This arm carries the first left road wheel of a tracked robot and swings from 61° below horizontal to 3° above. Datum: the pivot line, and the seating face of the lever that turns with the arm.

- Lever: it lies outboard. A 19.96 mm spigot reaches 6 mm inboard; three M3 threads lie at 14 mm radius, 45°, 165° and 285° from the line to the wheel.
- Wheel: an M8 axle 110 mm from the pivot, screwed in from outboard. Its 12 mm spacer seats 29 mm outboard of the datum face.
- Stop: a 16 mm polyurethane bumper, 27 mm from the pivot, 75° above the rearward horizontal. It should be squeezed through the last 4° upward.
- Shock absorber: 18 mm across, its axis 26 mm outboard of the datum face. It runs from a pin on the lever, 36 mm from the pivot and 26° below the line to the wheel, to an anchor 102 mm behind the pivot and 63 mm above it.
- Room inboard of the datum face: 7.5 mm.

Worst blow, arm level: 420 N up and 210 N sideways, 52 mm outboard, 50 mm below the axle. Mud, water; five a year.

The wheel stands well outboard of the pivot, so the blow bends the arm both ways and twists it. I cut it from 6 mm stainless 420, 16 mm wide, and joggle it 29 mm outward with two 45° bends of 10 mm inside radius.

At the root the sideways force gives 210 × 92 / 96 = 201 MPa. The twist, 420 × 55 + 210 × 50 = 34 N m, adds about 224 MPa of shear on the same faces. Together that equals about 440 MPa at mid-width. The upward force adds 420 × 92 / 256 = 151 MPa at the edges, where the twist's shear fades, so the worst point between sees about 455 MPa. Hardened and tempered to 28 HRC after bending, the steel yields at about 650.

Two tabs, 7 mm wide and reaching 29 mm from the pivot, meet the bumper from either side, so one bumper ends both directions of travel.

The 20 mm bore is ground after hardening to fit the spigot. The screws are countersunk from inboard, where there is no room for heads. The tip is tapped for the axle.

CAD program (OpenSCAD, mm):

```openscad
// Left front arm. From the pivot, x runs to the wheel and y up; z runs outboard from the arm's inboard face, so the brief's datum face is at z = 6.

$fn = 96;
eps = 0.01;

CLEAR = 3.4;  // M3
FLAT_HEAD = 6.72;  // ISO 10642
ARM_L = 110;
ARM_BUMP = -3;  // degrees below horizontal, with the hull level
ARM_DROOP = 61;
ARM_T = 6;
ARM_W = 16;
ARM_OFFSET = 29;
ARM_ROOT_R = 18;
ARM_TIP_R = 12;
ARM_BEND_ANGLE = 45;
ARM_BEND_R = 10;
FRONT_ARM_BEND_AT = 49;
ARM_SCREW_R = 14;
SPIGOT_D = 20;
TAB_L = 29;
TAB_W = 7;
BUMPER_D = 16;
BUMPER_R = 27;
BUMPER_ANGLE = 75;
TAB_LEAD = asin((BUMPER_D + TAB_W) / 2 / BUMPER_R);
BUMPER_SQUEEZE = 4;  // degrees at the top of the travel, through which the tab presses into the bumper
LEVER_PHASES = [-26, 90, 120, 120, 90];  // from the arm
ARM_SCREW_FIRST = (LEVER_PHASES[1] + LEVER_PHASES[2]) / 2 - 60;  // 45 degrees, to match the lever's threads
AXLE_D = 8;

function arc(centre, r, from, to, steps = 12) =
    [for (k = [0 : steps]) let (a = from + (to - from) * k / steps) centre + r * [cos(a), sin(a)]];

// A hole down from the origin, with an optional 45 degree countersink.
module drill(d, depth, lead = 0) {
    translate([0, 0, -depth - eps])
        cylinder(d = d, h = depth + 2 * eps);
    if (lead > 0)
        translate([0, 0, -lead])
            cylinder(r1 = d / 2, r2 = d / 2 + lead + eps, h = lead + eps);
}

// An arm seen along its pivot, with a tab that meets the bumper at each end of the travel.
module arm_plan(bumper_angle, length = ARM_L) {
    offset(r = -2) offset(delta = 2) {
        circle(ARM_ROOT_R);
        translate([0, -ARM_W / 2])
            square([length, ARM_W]);
        translate([length, 0])
            circle(ARM_TIP_R);
        for (angle = [bumper_angle - TAB_LEAD + ARM_BUMP + BUMPER_SQUEEZE, bumper_angle + TAB_LEAD + ARM_DROOP])
            rotate(angle)
                hull()
                    for (x = [TAB_W / 2, TAB_L - TAB_W / 2])
                        translate([x, 0])
                            circle(d = TAB_W);
    }
}

// The arm's bent strip, seen edge on.
module edge_view(bend_at) {
    run = ARM_OFFSET / tan(ARM_BEND_ANGLE);
    outer_r = ARM_BEND_R + ARM_T;
    setback = (ARM_BEND_R + ARM_T / 2) * tan(ARM_BEND_ANGLE / 2);
    ends = [-TAB_L - 1, ARM_L + ARM_TIP_R + 1];
    low = [bend_at - setback, outer_r];
    high = [bend_at + run + setback, ARM_OFFSET - ARM_BEND_R];
    polygon(concat(
        [[ends[0], 0]],
        arc(low, outer_r, -90, -90 + ARM_BEND_ANGLE),
        arc(high, ARM_BEND_R, 90 + ARM_BEND_ANGLE, 90),
        [[ends[1], ARM_OFFSET], [ends[1], ARM_OFFSET + ARM_T]],
        arc(high, outer_r, 90, 90 + ARM_BEND_ANGLE),
        arc(low, ARM_BEND_R, -90 + ARM_BEND_ANGLE, -90),
        [[ends[0], ARM_T]]
    ));
}

module arm(bumper_angle, bend_at) {
    difference() {
        intersection() {
            rotate([90, 0, 0])
                linear_extrude(2 * (TAB_L + 1), center = true)
                    edge_view(bend_at);
            translate([0, 0, -1])
                linear_extrude(ARM_OFFSET + ARM_T + 2)
                    arm_plan(bumper_angle);
        }
        translate([0, 0, ARM_T])
            drill(SPIGOT_D, ARM_T);
        translate([ARM_L, 0, ARM_OFFSET + ARM_T])
            drill(AXLE_D, ARM_T);  // tapped; a thin nut locks the axle
        for (k = [0 : 2])
            rotate(ARM_SCREW_FIRST + 120 * k)
                translate([ARM_SCREW_R, 0, 0])
                    mirror([0, 0, 1])
                        drill(CLEAR, ARM_T, (FLAT_HEAD - CLEAR) / 2);
    }
}

arm(BUMPER_ANGLE, FRONT_ARM_BEND_AT);
```
